Needed: the upper case of a 2.5 inch server drive, which also cools it. 100,000 a year.

Datum, mm: x from the centreline, y from the plug end, z up from the underside.

- SFF-8201: 69.85 wide, at most 100.45 long and 15 high; M3 holes below and at the sides, x ±30.86, y 14 and 90.6, side holes at z 3.
- Circuit board, 65.2 × 95.4 from y 2.4, cut out 6 × 6 about each M3 hole, top face z 6. Eight M2 screws from above, heads 3.8 × 1.1, at x/y ±30/7.2, ±18.75/42.8, ±18.75/71.1, ±18.75/94.8.
- Controller: 7 W, top z 7.7, at −4.8/25.8; pad 17 × 17.
- Flash: 8.8 W, top z 7.2, rows at y 59.2 and 83; pads 50 × 15.
- DRAM: 2 W, top z 7.2, five chips 7.5 × 10.6 at y 42.8, x 0, ±9.6 and ±25.8; no pads.
- Pads, 3 W/m K, work at 1.1 thick.
- Plug: 43.8 wide, centred x −4.8, up to z 5.6.
- A cover closes the underside, its edge at z 1.4.
- 1.1 l/s of air arrives from the far end.
- A 2 mm post pushes that end with 60 N at x 29.4, z 7.5.

Case and heat sink are one A380 die casting, so heat crosses no joint after the pads. Walls are 1.4 mm and the deck 1.3 mm, with 1.5° draft outside and 3° inside.

Pedestals come down to z 8.8 over the controller and z 8.3 over the flash, which sets the pads' 1.1 mm. They are skimmed after casting, as are the eight board seats at z 6, since casting scatter would use up the pads' squeeze. The controller's pad then costs 7 × 0.0011 / (3 × 0.017²) = 9 K.

Nineteen fins at 3.75 mm pitch rise 4.55 mm to z 14.85, inside the 15 mm limit. At the air's end they stop, and a 54 mm wide ramp lowers the deck to lead air into them. The ramp ends short of the post, which meets full wall. Fins are cut back round the screws for the driver. The M3 holes sit in solid corner bosses and are tapped after casting.

The model, in FreeCAD:

```python
"""Drive body. The finned case; with stock, as it is cast."""

import FreeCAD as App
import Part
from FreeCAD import Vector
from math import copysign, radians, sqrt, tan

DRIVE_W, DRIVE_L, DRIVE_H, DRIVE_R = 69.85, 100.2, 15, 4  # SFF-8201, 2.5 inch, 15 high
MOUNT_X, MOUNT_YS, MOUNT_Z = 61.72 / 2, (14, 90.6), 3  # SFF-8201: M3 from below and from the sides
MOUNTS = [(side * MOUNT_X, y) for side in (-1, 1) for y in MOUNT_YS]
MOUNT_R = 2.3
MOUNT_TAP = 5
MOUNT_DRILL = 6
SIDE_TAP = 4.3
NOTCH_W = 45.2
RIM_Z = 1.6
CASE_WALL = 1.4
DECK_Z = 9
DECK_TOP = 10.3
OUTER_DRAFT, INNER_DRAFT = 1.5, 3
FIN_COUNT, FIN_PITCH, FIN_TIP, FIN_Y, FIN_TOP = 19, 3.75, 1, 1.5, 14.85  # cooling fins on top
RAMP_W, RAMP_Y, RAMP_Z = 54, 93, 7  # the deck falls toward the far end, and leads the air into the fins
DRAM_Y, FLASH_YS = 42.8, (59.2, 83)
POSTS = [(side * n * FIN_PITCH, y) for side in (-1, 1) for n, y in ((8, 7.2), (5, DRAM_Y), (5, sum(FLASH_YS) / 2), (5, 94.8))]  # case screws, on both sides of each pad
POST_R = 2.4
BOSS_R = 2
BOSS_FLARE = 20
SCREW_SEAT_Z = 9.4
SCREW_HOLE = 2.4
BOARD_Z = 4.4
BOARD_T = 1.6
BOARD_TOP = BOARD_Z + BOARD_T
CONTROLLER = (19, 19, 1.7)
FLASH = (12, 18, 1.2)
CONTROLLER_AT = (-4.8, 25.8)
PAD_GAP = 1.1
CONTROLLER_PAD, FLASH_PAD = (17, 17), (50, 15)
PEDESTALS = [(CONTROLLER_AT, CONTROLLER_PAD, BOARD_TOP + CONTROLLER[2] + PAD_GAP), *[((0, y), FLASH_PAD, BOARD_TOP + FLASH[2] + PAD_GAP) for y in FLASH_YS]]
PLUG_X = -4.8
PLUG_TOP = 5.6


def patch(xs, ys, z, radius=0):
    """A rectangle between two limits on each axis."""
    (x0, x1), (y0, y1) = xs, ys
    if not radius:
        return Part.makePolygon([Vector(x, y, z) for x, y in ((x0, y0), (x1, y0), (x1, y1), (x0, y1), (x0, y0))])
    r, k = radius, radius * (1 - sqrt(0.5))
    return Part.Wire([
        Part.makeLine(Vector(x0 + r, y0, z), Vector(x1 - r, y0, z)),
        Part.Arc(Vector(x1 - r, y0, z), Vector(x1 - k, y0 + k, z), Vector(x1, y0 + r, z)).toShape(),
        Part.makeLine(Vector(x1, y0 + r, z), Vector(x1, y1 - r, z)),
        Part.Arc(Vector(x1, y1 - r, z), Vector(x1 - k, y1 - k, z), Vector(x1 - r, y1, z)).toShape(),
        Part.makeLine(Vector(x1 - r, y1, z), Vector(x0 + r, y1, z)),
        Part.Arc(Vector(x0 + r, y1, z), Vector(x0 + k, y1 - k, z), Vector(x0, y1 - r, z)).toShape(),
        Part.makeLine(Vector(x0, y1 - r, z), Vector(x0, y0 + r, z)),
        Part.Arc(Vector(x0, y0 + r, z), Vector(x0 + k, y0 + k, z), Vector(x0 + r, y0, z)).toShape(),
    ])


def block(xs, ys, z, height, taper, radius=0):
    """A patch raised to a height, its sides leaning in by the taper."""
    inset = height * tan(radians(taper))
    top = patch(
        (xs[0] + inset, xs[1] - inset),
        (ys[0] + inset, ys[1] - inset),
        z + height,
        radius - inset if radius else 0,
    )
    return Part.makeLoft([patch(xs, ys, z, radius), top], True, True)


def mount_pad(x, y, z, height, taper):
    """From a mounting hole out to the side."""
    side = copysign(1, x)
    wires = []
    for h in (0, height):
        inset = abs(h) * tan(radians(taper))
        r = MOUNT_R - inset
        end = side * (DRIVE_W / 2 - inset)
        a, b = Vector(end, y - r, z + h), Vector(x, y - r, z + h)
        c, d = Vector(x, y + r, z + h), Vector(end, y + r, z + h)
        wires.append(Part.Wire([
            Part.makeLine(a, b),
            Part.Arc(b, Vector(x - side * r, y, z + h), c).toShape(),
            Part.makeLine(c, d),
            Part.makeLine(d, a),
        ]))
    return Part.makeLoft(wires, True, True)


def plug_opening():
    xs = (PLUG_X - NOTCH_W / 2, PLUG_X + NOTCH_W / 2)
    return block(xs, (-2, 4), RIM_Z, PLUG_TOP + 0.6 - RIM_Z, INNER_DRAFT)


def air_ramp(under=0):
    """What the deck's ramp takes away; with under, so much more at its floor and sides."""
    floor = RAMP_Z - under
    run, rise = DRIVE_L - RAMP_Y, DECK_TOP - RAMP_Z
    corners = [
        Vector(-RAMP_W, DRIVE_L + run, floor - rise),
        Vector(-RAMP_W, DRIVE_L + run, floor + 2 * rise),
        Vector(-RAMP_W, DRIVE_L - 2 * run, floor + 2 * rise),
    ]
    above = Part.Face(Part.makePolygon(corners + corners[:1])).extrude(Vector(2 * RAMP_W, 0, 0))
    xs = (-RAMP_W / 2 - under, RAMP_W / 2 + under)
    return block(xs, (RAMP_Y - 2, DRIVE_L + 1), floor, DECK_TOP - floor, -10).common(above)


stock = 0

envelope = block(
    (-DRIVE_W / 2, DRIVE_W / 2), (0, DRIVE_L), RIM_Z, DECK_TOP - RIM_Z, OUTER_DRAFT, DRIVE_R
).cut(air_ramp())
# the screws' seats stand out of the ramp
seat_h = SCREW_SEAT_Z - RAMP_Z
seat_foot = POST_R - 0.2 + seat_h * tan(radians(INNER_DRAFT))
envelope = envelope.multiFuse(
    [Part.makeCone(seat_foot, POST_R - 0.2, seat_h, Vector(x, y, RAMP_Z)) for x, y in POSTS]
).removeSplitter()

room = block(
    (CASE_WALL - DRIVE_W / 2, DRIVE_W / 2 - CASE_WALL),
    (CASE_WALL, DRIVE_L - CASE_WALL),
    RIM_Z,
    DECK_Z - RIM_Z,
    INNER_DRAFT,
    DRIVE_R - CASE_WALL,
)
room = room.cut([mount_pad(x, y, RIM_Z, DECK_Z, -INNER_DRAFT) for x, y in MOUNTS]).removeSplitter()
# the upright edges where the mounting pads meet the side walls
uprights = [
    edge
    for edge in room.Edges
    if edge.BoundBox.ZLength > 1
    and abs(edge.CenterOfMass.x) > MOUNT_X + MOUNT_R
    and any(abs(edge.CenterOfMass.y - y) < MOUNT_R + 1 for y in MOUNT_YS)
]
room = room.makeFillet(0.8, uprights)
room = room.makeFillet(0.6, [edge for edge in room.Edges if edge.CenterOfMass.z > DECK_Z - 0.001])
room = room.cut(air_ramp(under=CASE_WALL)).removeSplitter()
# the ramp's low end, at the wall opposite the plug
low_end = Vector(0, DRIVE_L - CASE_WALL, RAMP_Z - CASE_WALL)
room = room.makeFillet(0.6, [min(room.Edges, key=lambda edge: (edge.CenterOfMass - low_end).Length)])
for (x, y), (w, l), z in PEDESTALS:
    pedestal = block(
        (x - (w + 1) / 2, x + (w + 1) / 2),
        (y - (l + 1) / 2, y + (l + 1) / 2),
        z - stock,
        DECK_Z - z + stock,
        -10,
        1.5,
    )
    room = room.cut(pedestal)
# the board's seats
flare = tan(radians(BOSS_FLARE))
boss_r, boss_h = BOSS_R - stock * flare, DECK_TOP - BOARD_TOP
room = room.cut(
    [Part.makeCone(boss_r, boss_r + boss_h * flare, boss_h, Vector(x, y, BOARD_TOP - stock)) for x, y in POSTS]
)

# their block, cut back round the screws
fin_h = FIN_TOP - DECK_TOP
fins = block(
    (0.4 - DRIVE_W / 2, DRIVE_W / 2 - 0.4), (FIN_Y, RAMP_Y - 0.2), DECK_TOP, fin_h, OUTER_DRAFT, 2.5
)
fins = fins.cut([
    block((x - FIN_PITCH / 2, x + FIN_PITCH / 2), (y - 3.5, y + 3.5), DECK_TOP, fin_h, -OUTER_DRAFT)
    for x, y in POSTS
])
groove_top = (FIN_PITCH - FIN_TIP) / 2
groove_foot = groove_top - fin_h * tan(radians(INNER_DRAFT))
groove = Part.Face(Part.makePolygon([
    Vector(-groove_foot, 0, DECK_TOP),
    Vector(groove_foot, 0, DECK_TOP),
    Vector(groove_top, 0, FIN_TOP),
    Vector(-groove_top, 0, FIN_TOP),
    Vector(-groove_foot, 0, DECK_TOP),
])).extrude(Vector(0, DRIVE_L, 0))
groove = groove.makeFillet(
    0.6,
    [edge for edge in groove.Edges if edge.BoundBox.YLength > 1 and edge.CenterOfMass.z < DECK_TOP + 0.001],
)
fins = fins.cut(
    [groove.translated(Vector((i - (FIN_COUNT - 2) / 2) * FIN_PITCH, 0, 0)) for i in range(FIN_COUNT - 1)]
)

body = envelope.fuse(fins).removeSplitter().cut(room).cut(plug_opening())
body = body.multiFuse([mount_pad(x, y, RIM_Z, -RIM_Z, OUTER_DRAFT) for x, y in MOUNTS])
recess_h = DECK_TOP - SCREW_SEAT_Z + 0.3
recess_top = POST_R - 0.2 + recess_h * tan(radians(INNER_DRAFT))
body = body.cut(
    [Part.makeCone(POST_R - 0.2, recess_top, recess_h, Vector(x, y, SCREW_SEAT_Z)) for x, y in POSTS]
)
if not stock:
    body = body.cut([Part.makeCylinder(SCREW_HOLE / 2, DRIVE_H, Vector(x, y, 0)) for x, y in POSTS])
    # M3; each side hole ends in the hole from below
    for x, y in MOUNTS:
        below = Vector(x, y, 0)
        body = body.cut(Part.makeCone(3.4 / 2, 0, 3.4 / 2, below))
        body = body.cut(Part.makeCylinder(3 / 2, MOUNT_TAP, below))
        body = body.cut(Part.makeCylinder(2.5 / 2, MOUNT_DRILL, below))
    for side in (-1, 1):
        for y in MOUNT_YS:
            flank, inward = Vector(side * DRIVE_W / 2, y, MOUNT_Z), Vector(-side, 0, 0)
            body = body.cut(Part.makeCylinder(3 / 2, SIDE_TAP, flank, inward))
            body = body.cut(Part.makeCylinder(2.5 / 2, SIDE_TAP + 0.8, flank, inward))

result = body.removeSplitter()
Part.show(result)
```
